- Carries a suction cup under a robot's tool flange and leads the vacuum to it from a tube at the side.
- Datum: the flange's face, z up into the flange.
- Flange to ISO 9409-1-25-4-M4: recess 16 mm across and 4 mm deep; four M4 threads on a 25 mm circle, at 45 degrees to x; a 4 mm dowel hole on the same circle at x = -12.5.
- Flange screws: four M4 × 12 with button heads to ISO 7380, 7.6 mm across and 2.2 mm high.
- Cup: its adapter has an M5 thread 5 mm long and a sealing washer, and hangs on the axis.
- Tube fitting: M5 thread 3.8 mm long with a sealing washer, hexagon 10 mm, pointing toward -y.
- Load: 0.5 kg, swung at up to 20 m/s². Vacuum 0.75 bar.
- The tool must return to the same angle after removal.
- 400 a year.

Strength hardly matters: 0.5 kg × 20 m/s² on a lever of about 60 mm bends a 16 mm stem with less than 2 MPa. The side fitting sets the diameter, since it needs a flat to seal on and thread beside the air way.

Stem and plate are turned in one piece from aluminium 6061-T6 and anodised. The plate is 40 mm across and 8 mm thick. Its 15.94 mm spigot centres it in the recess, and a dowel pressed into the plate fixes the angle. The M4 heads sink into 8 mm counterbores, 2.5 mm deep, which pass the stem by 0.5 mm.

A 4.2 mm hole runs 17 mm up from the lower end and meets the side port, 35 mm below the flange. It is also the core for the cup's M5 thread, 7 mm deep. A 12 mm spot face, 1.5 mm deep, gives the fitting's washer its flat. The stem ends at 48 mm.

The model, in FreeCAD:

```python
"""Suction stem. z = 0 is the flange's face; z points up into the flange, so the stem lies at negative z."""

import math

import FreeCAD as App
import Part
from FreeCAD import Vector


def polar(radius, angle):
    return radius * math.cos(math.radians(angle)), radius * math.sin(math.radians(angle))


def circle_of(diameter, count, start=0):
    return [polar(diameter / 2, start + k * 360 / count) for k in range(count)]


CLEAR = {3: 3.4, 4: 4.5, 5: 5.5}
PITCH = {3: 0.5, 4: 0.7, 5: 0.8}
THREAD = 7
DOWEL = 4
FIT = 0.02
FLANGE_PILOT = 16
FLANGE_HOLES = circle_of(25, 4, 45)
FLANGE_DOWEL = (-12.5, 0)
PLATE_D = 40
PLATE_H = 8
STEM_D = 16
STEM_L = 48
STEM_PORT = 35
PLATE_R, STEM_BORE, STEM_SINK, STEM_SPIGOT, STEM_AIR, SPOT_FACE = 3, 8, 2.5, 3, 17, (12, 1.5)
STEM_PLAY = 0.06  # of the spigot in the flange, so that it and the dowel go in together
STEM_FRONT = [(STEM_D / 2 - 0.5, -STEM_L), (STEM_D / 2, 0.5 - STEM_L), (STEM_D / 2, -PLATE_H)]
STEM_BACK = [((FLANGE_PILOT - STEM_PLAY) / 2 + dr, z) for dr, z in ((-0.5, STEM_SPIGOT), (0, STEM_SPIGOT - 0.5), (0, 0))] + [(PLATE_D / 2 - 0.8, 0), (PLATE_D / 2, -0.8)]
VALVE_THREAD = 4

UP, DOWN, FRONT = Vector(0, 0, 1), Vector(0, 0, -1), Vector(0, -1, 0)
OVER = 1  # by which the cutters stand out of the face


def lines(points):
    """Edges through points (radius, z) of the half section."""
    return Part.makePolygon([Vector(x, 0, z) for x, z in points]).Edges


def on_top(points, z):
    return [Vector(x, y, z) for x, y in points]


def holes(body, places, way, diameter, depth):
    """Cuts holes into the face that looks that way."""
    for place in places:
        body = body.cut(Part.makeCylinder(diameter / 2, depth + OVER, place + way * OVER, way * -1))
    return body


r, port = PLATE_D / 2, [Vector(0, -STEM_D / 2, -STEM_PORT)]

lower = [(0, -STEM_L), *STEM_FRONT, (r - PLATE_R, -PLATE_H)]
upper = [(r, PLATE_R - PLATE_H), *STEM_BACK[::-1], (0, STEM_SPIGOT), (0, -STEM_L)]
dx, dz = polar(PLATE_R, -45)
corner = Part.Arc(
    Vector(r - PLATE_R, 0, -PLATE_H),
    Vector(r - PLATE_R + dx, 0, PLATE_R - PLATE_H + dz),
    Vector(r, 0, PLATE_R - PLATE_H),
).toShape()
section = Part.Face(Part.Wire(lines(lower) + [corner] + lines(upper)))
part = section.revolve(Vector(0, 0, 0), UP, 360)

part = holes(part, on_top(FLANGE_HOLES, 0), UP, CLEAR[4], PLATE_H)
part = holes(part, on_top(FLANGE_HOLES, -PLATE_H), DOWN, STEM_BORE, STEM_SINK)
part = holes(part, on_top([FLANGE_DOWEL], 0), UP, DOWEL - FIT, PLATE_H)
part = holes(part, on_top([(0, 0)], -STEM_L), DOWN, 5 - PITCH[5], STEM_AIR)
part = holes(part, on_top([(0, 0)], -STEM_L), DOWN, 5, THREAD)
part = holes(part, port, FRONT, *SPOT_FACE)
part = holes(part, port, FRONT, 5 - PITCH[5], STEM_D / 2)
part = holes(part, port, FRONT, 5, SPOT_FACE[1] + VALVE_THREAD)

result = part
Part.show(result)
```
